A toy robot has a lamp in its chest, and this part is the lit badge in front of it. Heights are from the floor, x from the centre line.

- The lamp sits at x 0, height 101. It shines through a window in the chest, about 37 mm wide, between heights 91 and 108.
- The chest is a convex white ABS shell, bulging about 26 mm ahead of the robot's middle plane and curving back toward the sides.
- At height 114 the shell has a round hole of about 2.6 mm at x -24, and at x +24 a slot as high and 0.6 mm longer.
- Room: a sunk belt rises from height 82 at the centre to 99 at x ±29. Raised flanks run from x ±22, height 129, by x ±31, height 122, to x ±34, height 104.
- The badge should glitter at its edge and have no sharp rim.
- 200,000 a year.

The badge must pass light, hide the window's edge and fit a curved chest. I mould it in clear blue polystyrene, which is transparent and cements well to the ABS shell. As drawn it misses one need: the window's edge is covered but not hidden. It shows through the clear plastic, most of all when the lamp is lit. To hide it, the badge's back must get a band of opaque silver paint along that edge, 1 mm to each side of it.

The room between belt and flanks is low in the middle and high at the sides, so the outline becomes a broad V, 61 mm wide. It covers both the window and the holes. The back follows the chest with 0.04 mm left for cement, and the front rolls over at the edge to a height of at most 2.9 mm.

Two tapered pegs, 2.5 mm at the root, locate it. One fits the round hole and sets the position; the other lies in the slot, so a small error in spacing doesn't matter.

For the glitter, 40 small pits with sloping sides run round the back, 2.6 mm inside the edge. The front stays smooth to the touch. About 10 of the pits, at the middle of the badge's upper and lower edges, reach over the window and catch the lamp's light. The other 30 lie over the white shell and glitter only in light from outside. A pit works only while it holds air, so the cement must stay out of it. The silver band will cover the 10 at the window: they lose the lamp's light, but the silver itself makes them glitter in light from outside.

The part in FreeCAD (millimetres):

```python
"""Chest lens."""

import math
import FreeCAD as App
import Part
from FreeCAD import Vector

TORSO = [(52, -36, 36, (26, 23.5), (4, 3.4)), (70, -36.5, 36.5, (27, 24.5), (4, 3.4)), (86, -37, 37, (27, 25.3), (4, 3.4)), (100, -38, 38, (27, 26.3), (4, 3.2)),
         (112, -39, 39, (27, 26.3), (4, 3)), (122, -38, 38, (26.5, 25.3), (4, 3)), (130, -35, 35, (25, 23), (4, 3)), (135, -31.3, 31.3, (22.5, 19.8), (3.6, 3)), (139.5, -25.5, 25.5, (18, 14.5), (3.2, 3))]
CHEST_LENS = [(0, 88), (9, 89.2), (16.5, 93.3), (23, 100.3), (28.8, 105.2), (30.6, 111), (29.5, 118), (26.5, 123), (22, 124.3), (17.6, 122.6), (14.8, 118), (11.8, 112.6), (6.8, 109), (0, 107.8)]
LENS_FACETS, LENS_FACET, LENS_FACET_INSET = 40, (2, 0.5), 2.6  # a row of faceted pits in its back, along the edge: count; width, depth
Y = Vector(0, 1, 0)
Z = Vector(0, 0, 1)


def tan(degrees):
    return math.tan(math.radians(degrees))


def both(half):
    """A whole outline from its half on +x."""
    return half + [(-p[0], *p[1:]) for p in half[::-1] if p[0]]


def running(lengths):
    """The running total of the lengths, from 0."""
    totals = [0.0]
    for length in lengths:
        totals.append(totals[-1] + length)
    return totals


def neighbours(points):
    """Each point of a closed outline between the two next to it, and 1 if they run counter-clockwise."""
    spots = [Vector(p[0], p[1], 0) for p in points]
    threes = list(zip(spots[-1:] + spots[:-1], spots, spots[1:] + spots[:1]))
    return threes, math.copysign(1, sum(b.cross(c).z for _, b, c in threes))


def grown(points, grow):
    threes, hand = neighbours(points)
    return [b + ((b - a).normalize() + (c - b).normalize()).normalize().cross(Z) * (hand * grow) for a, b, c in threes]


def ring(points, ys, grow=0):
    """A smooth closed edge through the outline's (x, z), grown all round, at the heights ys."""
    steps = running(math.dist(a, b) for a, b in zip(points, points[1:] + points[:1]))
    curve = Part.BSplineCurve()
    curve.interpolate(Points=[Vector(p.x, y, p.y) for p, y in zip(grown(points, grow), ys)], PeriodicFlag=True, Parameters=steps)
    return curve.toShape()


def spline(points, start, end):
    """A cubic spline through the points at parameters 0, 1, 2..., with the given derivatives at its ends."""
    last = len(points) - 1
    factors, parts = [0.0], [start]
    for i in range(1, last):
        factor = 1 / (4 - factors[-1])
        parts.append(((points[i + 1] - points[i - 1]) * 3 - parts[-1]) * factor)
        factors.append(factor)
    slopes = [end]
    for factor, part in zip(factors[::-1], parts[::-1]):
        slopes.append(part - slopes[-1] * factor)
    slopes.reverse()
    poles = [points[0], points[0] + start * (1 / 3)]
    poles += [points[i] * 2 - points[i + 1] + (slopes[i] * 2 + slopes[i + 1]) * (1 / 3) for i in range(1, last)]
    poles += [points[-1] - end * (1 / 3), points[-1]]
    curve = Part.BSplineCurve()
    curve.buildFromPolesMultsKnots(poles, [4] + [1] * (last - 1) + [4], [float(k) for k in range(last + 1)], False, 3)
    return curve.toShape()


def section(z, x0, x1, high, n, slope):
    """Half a section at z: x0 to x1 wide on its base line, reaching to y = high. n: 2 an ellipse, 4 full. It leans in from the base by slope, the draft."""
    x, half = (x0 + x1) / 2, (x1 - x0) / 2
    lean = min(slope * abs(high), 0.6 * half)
    turns = [k * math.pi / 200 for k in range(201)]
    rise = [abs(math.sin(t)) ** (2 / n) if 0 < k < 200 else 0 for k, t in enumerate(turns)]
    fine = [Vector(x + (half - lean * r) * math.copysign(abs(math.cos(t)) ** (2 / n), math.cos(t)), high * r, z) for t, r in zip(turns, rise)]
    run = running((b - a).Length for a, b in zip(fine, fine[1:]))
    points = [fine[0]]
    for k in range(1, 12):
        s = run[-1] * k / 12
        i = sum(r <= s for r in run) - 1
        points.append(fine[i] + (fine[i + 1] - fine[i]) * ((s - run[i]) / (run[i + 1] - run[i])))
    points.append(fine[-1])
    start, end = [Vector(-lean, way * high, 0).normalize() * (run[-1] / 12) for way in (1, -1)]
    return Part.Wire([spline(points, start, end), Part.makeLine(Vector(x0, 0, z), Vector(x1, 0, z))])


def even(rows, count=16):
    """Rows at even steps, on curves that pass through the given ones and never overshoot them."""
    steps = [math.hypot(b[0] - a[0], max(abs(v - u) for u, v in zip(a[1:4], b[1:4]))) for a, b in zip(rows, rows[1:])]
    rates = [[(v - u) / h for u, v in zip(a, b)] for a, b, h in zip(rows, rows[1:], steps)]
    slopes = [rates[0], *([2 * p * q / (p + q) if p * q > 0 else 0 for p, q in zip(a, b)] for a, b in zip(rates, rates[1:])), rates[-1]]
    out = []
    for i in range(count):
        s, k = i * sum(steps) / (count - 1), 0
        while k < len(steps) - 1 and s > steps[k]:
            s, k = s - steps[k], k + 1
        t, h = s / steps[k], steps[k]
        out.append([(1 + 2 * t) * (1 - t) ** 2 * a + t * (1 - t) ** 2 * h * p + t * t * (3 - 2 * t) * b + t * t * (t - 1) * h * q for a, b, p, q in zip(rows[k], rows[k + 1], slopes[k], slopes[k + 1])])
    return out


def torso(wall=0):
    """The front half of the smooth body through the rows. With a negative wall: a skin that stands proud."""
    rows = even([[v[1] if isinstance(v, tuple) else v for v in row] for row in TORSO])
    near = [(rows[max(k - 1, 0)], rows[min(k + 1, len(rows) - 1)]) for k in range(len(rows))]
    wires = []
    for row, (a, b) in zip(rows, near):
        step, rises = b[0] - a[0], (a[1] - b[1], b[2] - a[2], b[3] - a[3])
        mean = sum(rises) / 3
        slant = math.hypot(step, mean)
        inward = [wall * (math.hypot(step, rise) * slant - rise * mean) / (step * slant) for rise in rises]
        steep = min(math.hypot(1, max(map(abs, rises[:2])) / step), 4)
        wires.append(section(row[0] + wall * mean / slant, row[1] + inward[0], row[2] - inward[1], inward[2] - row[3], row[4], tan(1.5) * steep))
    return Part.makeLoft(wires, True, False, False, 8)


def front_of(skin, u, v):
    """The point of the skin's front at x = u and z = v, and its normal."""
    inside = skin.common(Part.makeLine(Vector(u, -60, v), Vector(u, -5, v)))
    spot = min((vertex.Point for vertex in inside.Vertexes), key=lambda p: p.y)
    face = min(skin.Faces, key=lambda f: f.CenterOfMass.y)
    normal = face.normalAt(*face.Surface.parameter(spot))
    return spot, normal if normal.y < 0 else normal * -1


def pillow(points, skin, edge):
    """A prism on the front of a skin whose side rolls over; edge: (height above the skin, how far grown outward)."""
    levels = []
    for height, grow in edge:
        hits = [front_of(skin, p.x, p.y) for p in grown(points, grow)]
        levels.append(([spot.y + height / normal.y for spot, normal in hits], grow))
    levels = [([max(levels[0][0]) + 9] * len(points), 0.3), *levels, ([min(levels[-1][0]) - 5] * len(points), edge[-1][1] - 0.3)]
    rings = [ring(points, ys, grow) for ys, grow in levels]
    sides = [Part.makeRuledSurface(a, b) for a, b in zip(rings, rings[1:])]
    ends = [Part.Face(Part.Wire([rings[0]])), Part.Face(Part.Wire([rings[-1]]))]
    shell = Part.makeCompound(sides + ends)
    shell.sewShape()
    solid = Part.makeSolid(shell.Shells[0])
    if not solid.isValid():
        solid.fix(1e-7, 1e-7, 1e-3)
    return solid


LENS_PEGS = [(-24, 114), (24, 114)]
PEG_D = 2.4


def lens_facets(skin):
    points = both(CHEST_LENS)
    edge, (width, depth), facets = ring(points, [0] * len(points), -LENS_FACET_INSET), LENS_FACET, []
    for k in range(LENS_FACETS):
        at = edge.getParameterByLength(edge.Length * k / LENS_FACETS) if k else edge.FirstParameter
        spot, along = edge.valueAt(at), edge.tangentAt(at)
        back, normal = front_of(skin, spot.x, spot.z)
        across = normal.cross(along).normalize()
        up = normal.cross(across)
        squares = []
        for height, grow in [(-0.3, 0.4), (depth, 0.4 - (depth + 0.3) * tan(54))]:
            half = width / 2 + grow
            corners = [back + normal * height + across * (i * half) + up * (j * half) for i, j in [(-1, -1), (1, -1), (1, 1), (-1, 1)]]
            squares.append(Part.makePolygon(corners + corners[:1]))
        facets.append(Part.makeLoft(squares, True, True))
    return facets


skin = torso()
lens = pillow(both(CHEST_LENS), skin, [(1, 0), (1.9, -0.7), (2.6, -2), (3.1, -4.2)]).common(torso(-2.9))
lens = lens.cut(torso(-0.04))
peg_room = torso(-1)
for x, z in LENS_PEGS:
    r = (PEG_D + 0.2) / 2
    peg = Part.makeCone(r, r - 8.5 * tan(0.6), 8.5, Vector(x, -28, z), Y)
    lens = lens.fuse(peg.common(peg_room))
lens = lens.cut(lens_facets(skin))

result = lens
Part.show(result)
```
